- Front cover of a 6 mm air cylinder, and the bearing for its rod.
- Datum: the front face, on which a retaining ring with a 2.2 mm bore bears. Distances run inwards.
- Seat in the body: 7 H7 to a shoulder at 6.0, with a 7.2 mm tool run-out over the last 1 mm. Beyond the shoulder the bore is 6.4 mm.
- Rod: ground stainless, 1.96 mm, sliding 2.5 mm up to 180 times a minute.
- Rod seal: U-cup 2 × 4 × 1.6 mm, fitted from the front and kept in by the retaining ring.
- The joint with the seat must be airtight too.
- The piston's bumper, 4.5 mm across, must stop at 7.02.
- A 1 mm air hole enters the wall at 8.5 and must stay open.
- 0.6 MPa, up to 60 °C; 12,000 a year.

This piece has to be a good bearing for a stainless rod, so I turn it from brass. It is nickel plated, but not in the rod bore: nickel tends to gall on stainless steel, so the rod must run on bare brass.

The barrel is 6.96 mm and stops on the seat's shoulder. A 6.1 mm nose carries on to 7.02, where it forms the opening stop, and ends 1 mm short of the air hole.

The rod bore is 2.0 mm, for 0.04 mm of clearance. It is about 5 mm long, two and a half rod diameters, which is all the length left behind the seal. The seal's pocket is 4 mm across and 1.8 deep, open to the front, so the seal drops in and the retaining ring closes it.

An O-ring of 0.8 mm cord seals the outside. Its groove is 5.72 mm at the root, which squeezes the cord by 20%, and sits at 3.3 mm, clear of the run-out. The pocket takes a second chucking; nose, barrel, groove and rod bore are cut in the first. The bore is left at 1.9 mm there and reamed to 2.0 after plating, which takes the nickel out of it.

The model, in CadQuery:

```python
"""Rod holder. Front cover and rod bearing. Origin: the front face, on which the retaining ring bears; +z runs inwards."""

from math import radians, tan
import cadquery as cq

BODY_L = 35.5
EDGE = 0.2
PIVOT_X, PIVOT_H = 7, 4
PIVOT_AT = BODY_L - PIVOT_H
LEAD_ANGLE = 30
BORE_D, BORE_LEAD = 6, 0.2
RELIEF_D = BORE_D + 2 * BORE_LEAD
SEAT_D, SEAT_AT = 7, 19.5  # H7, for the rod holder and its retaining ring
OPEN_ANGLE = 15
OPEN_TRAVEL = PIVOT_X * tan(radians(OPEN_ANGLE))
BREAK = 0.1
ROD_BORE_D = 2  # 0.04 over the rod
CROWN = 24.5
HEAD_L = 3.5
MAGNET_L = 2.5
MAGNET_GAP = 0.1
COLLAR_L = 2.5
BUMPER_T = 1
MAGNET_Z = CROWN - HEAD_L - MAGNET_L
SHOULDER_Z = MAGNET_Z - MAGNET_GAP
COLLAR_Z = SHOULDER_Z - COLLAR_L
BUMPER_Z = COLLAR_Z - BUMPER_T
GASKET_GROOVE_W = 1.1
HOLDER_GROOVE_D = 5.72
HOLDER_GASKET_Z = 3.3
HOLDER_D, HOLDER_BARREL_L, HOLDER_NOSE_D = SEAT_D - 0.04, 6, RELIEF_D - 0.3
HOLDER_AT = SEAT_AT + HOLDER_BARREL_L
HOLDER_L = round(HOLDER_AT - (PIVOT_AT + OPEN_TRAVEL - BUMPER_Z), 2)  # its end is the opening stop
CUP_D = 4
CUP_POCKET_L = 1.8


def lead_length(step):
    """Length of a lead-in cone that widens by step a side."""
    return step / tan(radians(LEAD_ANGLE))


def half_section(outline):
    """The outline that is revolved about Z, from (diameter, z) corners."""
    return cq.Workplane("XZ").polyline([(d / 2, z) for d, z in outline]).close()


def gland(outer_d, root_d, middle, width):
    """Corners of an O-ring groove, going up."""
    low, high = middle - width / 2, middle + width / 2
    return [(outer_d, low), (root_d, low), (root_d, high), (outer_d, high)]


holder = half_section([
    (CUP_D + 2 * BREAK, 0), (HOLDER_D - 2 * BREAK, 0), (HOLDER_D, BREAK),
    *gland(HOLDER_D, HOLDER_GROOVE_D, HOLDER_GASKET_Z, GASKET_GROOVE_W),
    (HOLDER_D, HOLDER_BARREL_L), (HOLDER_NOSE_D, HOLDER_BARREL_L),
    (HOLDER_NOSE_D, HOLDER_L - lead_length(EDGE)), (HOLDER_NOSE_D - 2 * EDGE, HOLDER_L),
    (ROD_BORE_D + 2 * EDGE, HOLDER_L), (ROD_BORE_D, HOLDER_L - EDGE),
    (ROD_BORE_D, CUP_POCKET_L), (CUP_D, CUP_POCKET_L), (CUP_D, lead_length(BREAK)),
]).revolve(360, (0, 0, 0), (0, 1, 0))

result = holder
```
